Six screws push a fuel cell pack together, and this plate is what they push against. It also closes the housing. Millimetres; y from the centreline, z from the underside.
- Load screws M16 x 1.5 at y -108, 0, 108, z 70 and 136, each pushing outward with up to 9 kN. Each has a collar, then 3 of plain neck, 15 thick, and must back out until the collar meets the plate. Outside, a sealing lock nut on each is tightened against the plate with 40 N m.
- Housing flange 482 wide and 208 high, its bottom corners bevelled by 20, with 7 mm radius lugs at the side screws. The lid lies on top, and its screw heads reach z 213. Screws M8 x 25: z 194 at y -186, -116, -45, 23, 83, 143, 198; z 7, eight at 51 pitch; y ±237 at z 36, 79, 122, 165. Dowels 6 at y ±102, z 7.
- Cord seal 2 thick, 443 x 171, centred at z 100.
- Signal plug M16 x 1.5 at -196/99.
- Press-in relief vent, 60 H7, at 170/145.
- 1,000 a year.

The load screws need thread length and the plate needs bending depth, so I mill it from 22 mm 6061-T6. Each load thread keeps 18.5 mm of engagement. At 9 kN that is about 10 MPa of shear over the thread's cylinder (9,000 / (π x 16 x 18.5)). The lock nut pulls the same way with up to about 12.5 kN (40,000 / (0.2 x 16)), which makes it 23 MPa in all. 6061-T6 shears at about 200.

The other 3.5 mm is a 17 mm relief on the inner face. The thread's core is under 14.5 mm, so without the relief the 15 mm neck would jam before the collar reached the plate.

Between the columns of load screws I mill four pockets, 56 x 50 and 10 deep, to save weight. They leave 12 mm of floor and stay 18 mm from the screw holes.

Flange screws sit 12 deep. Those at the bottom and sides are too near the edge for a closed counterbore, so their recesses run out through it. The outline follows the flange with its lugs, but stands 6 mm above it, to just over the lid's screw heads. The inner face has the cord groove, 1.5 deep, and two blind dowel holes.

The model, in build123d:

```python
"""Rear plate. x and y here are the brief's y and z; z here runs outward from the inner face, which is z = 0."""

import math
from build123d import *

CLEARANCE = {3: 3.2, 4: 4.5, 5: 5.5, 6: 6.6, 8: 9, 10: 10.5}
END_T = 22
EDGE_BREAK = 0.3  # on the cut edges of plates and covers; it is drawn only at the lips of open recesses
BOLT_SINK_D = 20
BOLT_SINK = 12
BOLT_TOP_Z = 194
BOLT_LOW_Z = 7
BOLT_LOW_PITCH = 51
LOW_BOLTS = [((k - 3.5) * BOLT_LOW_PITCH, BOLT_LOW_Z) for k in range(8)]
DOWEL_D = 6
DOWEL_DEPTH = 10
DOWELS = [(s * 2 * BOLT_LOW_PITCH, BOLT_LOW_Z) for s in (-1, 1)]
REAR_W, REAR_H, REAR_R, REAR_CHAMFER = 482, 214, 14, 20
REAR_LUG_R, REAR_LUG_BLEND = 7, 10
REAR_SIDE_BOLTS = [(s * 237, 36 + 43 * k) for s in (-1, 1) for k in range(4)]
REAR_TOP_BOLTS = [(y, BOLT_TOP_Z) for y in (-186, -116, -45, 23, 83, 143, 198)]  # between the lid screws
REAR_BOLTS = REAR_TOP_BOLTS + LOW_BOLTS + REAR_SIDE_BOLTS
REAR_POCKET, REAR_POCKET_DEPTH = (56, 50), 10
RELIEF_D = 60
RELIEF_AT = (170, 145)  # high up inside the cord seal, and over a rib of the plate that presses the pack, for a depth gauge
GROOVE_W = 2.6
GROOVE_DEPTH = 1.5
END_SEAL, END_SEAL_Z = (443, 171, 21), 100
PACK_Z = 99
FIELD_V = 4  # the middle of the load screws lies this far above that of the pack
SPRING_COLUMNS, SPRING_PITCH = 3, (108, 66)  # each pair stands over the middle of its third of the load
SPRINGS = [((i - 1) * SPRING_PITCH[0], FIELD_V + (j - 0.5) * SPRING_PITCH[1]) for i in range(SPRING_COLUMNS) for j in range(2)]
LOAD_D = 16
LOAD_RELIEF_D, LOAD_RELIEF = 17, 3.5  # the plain neck backs into it
SOCKET_Y, SOCKET_Z = -196, PACK_Z
UP = (Align.CENTER, Align.CENTER, Align.MIN)


def groove(length, width, radius):
    """The track of a cord seal."""
    with BuildSketch(mode=Mode.PRIVATE) as track:
        RectangleRounded(length + GROOVE_W, width + GROOVE_W, radius + GROOVE_W / 2)
        RectangleRounded(length - GROOVE_W, width - GROOVE_W, radius - GROOVE_W / 2, mode=Mode.SUBTRACT)
    return track.sketch


def rear_outline():
    """The rear plate and the flange that it bolts to."""
    half = REAR_W / 2
    with BuildSketch(mode=Mode.PRIVATE) as outline:
        Polygon((REAR_CHAMFER - half, 0), (half - REAR_CHAMFER, 0), (half, REAR_CHAMFER), (half, REAR_H), (-half, REAR_H), (-half, REAR_CHAMFER), align=None)
        fillet(outline.vertices().group_by(Axis.Y)[-1], REAR_R)
        fillet([c for c in outline.vertices() if c.Y < REAR_CHAMFER + 1], REAR_R)
        with Locations(*REAR_SIDE_BOLTS):
            Circle(REAR_LUG_R)
        fillet([c for c in outline.vertices() if math.isclose(abs(c.X), half) and min(math.dist((c.X, c.Y), b) for b in REAR_SIDE_BOLTS) < REAR_LUG_R + 0.01], REAR_LUG_BLEND)
    return outline.sketch


def bolt_sinks(bolts):
    """Counterbores for these bolts, and open notches for those along the bottom."""
    with BuildSketch(mode=Mode.PRIVATE) as sinks:
        with Locations(*bolts):
            Circle(BOLT_SINK_D / 2)
        with Locations(*[(y, z - BOLT_SINK_D / 2) for y, z in LOW_BOLTS]):
            SlotCenterToCenter(BOLT_SINK_D, BOLT_SINK_D, rotation=90)
    return sinks.sketch


def rear_pockets():  # between the columns of load screws
    with BuildSketch(mode=Mode.PRIVATE) as pockets:
        with Locations((0, PACK_Z + FIELD_V)), GridLocations(*SPRING_PITCH, SPRING_COLUMNS - 1, 2):
            RectangleRounded(*REAR_POCKET, 10)
    return pockets.sketch


def between_heads(outline, sinks, lip):
    """What stands between the recesses for the screw heads. The lips of those that are open to the edge are rounded."""
    with BuildSketch(mode=Mode.PRIVATE) as face:
        add(outline)
        add(sinks, mode=Mode.SUBTRACT)
        edge = outline.wire()
        fillet([c for c in face.vertices(Select.LAST) if edge.distance_to(c) < 0.01], lip)
    return face.sketch


def rear_face():
    return between_heads(rear_outline(), bolt_sinks(REAR_TOP_BOLTS + REAR_SIDE_BOLTS), EDGE_BREAK)


with BuildPart() as plate:
    extrude(rear_outline(), amount=END_T - BOLT_SINK)
    extrude(Plane.XY.offset(END_T) * rear_face(), amount=-BOLT_SINK)
    with BuildSketch():
        with Locations(*REAR_BOLTS):
            Circle(CLEARANCE[8] / 2)
        with Locations(*[(u, PACK_Z + v) for u, v in SPRINGS], (SOCKET_Y, SOCKET_Z)):
            Circle(LOAD_D / 2)  # M16 x 1.5
        with Locations(RELIEF_AT):
            Circle(RELIEF_D / 2)
    extrude(amount=END_T, mode=Mode.SUBTRACT)
    extrude(Plane.XY.offset(END_T) * rear_pockets(), amount=-REAR_POCKET_DEPTH, mode=Mode.SUBTRACT)
    extrude(Pos(0, END_SEAL_Z) * groove(*END_SEAL), amount=GROOVE_DEPTH, mode=Mode.SUBTRACT)
    with Locations(*DOWELS):
        Cylinder(DOWEL_D / 2, DOWEL_DEPTH, align=UP, mode=Mode.SUBTRACT)
    with Locations((0, PACK_Z)), Locations(*SPRINGS):
        Cylinder(LOAD_RELIEF_D / 2, LOAD_RELIEF, align=UP, mode=Mode.SUBTRACT)

result = plate.part
```
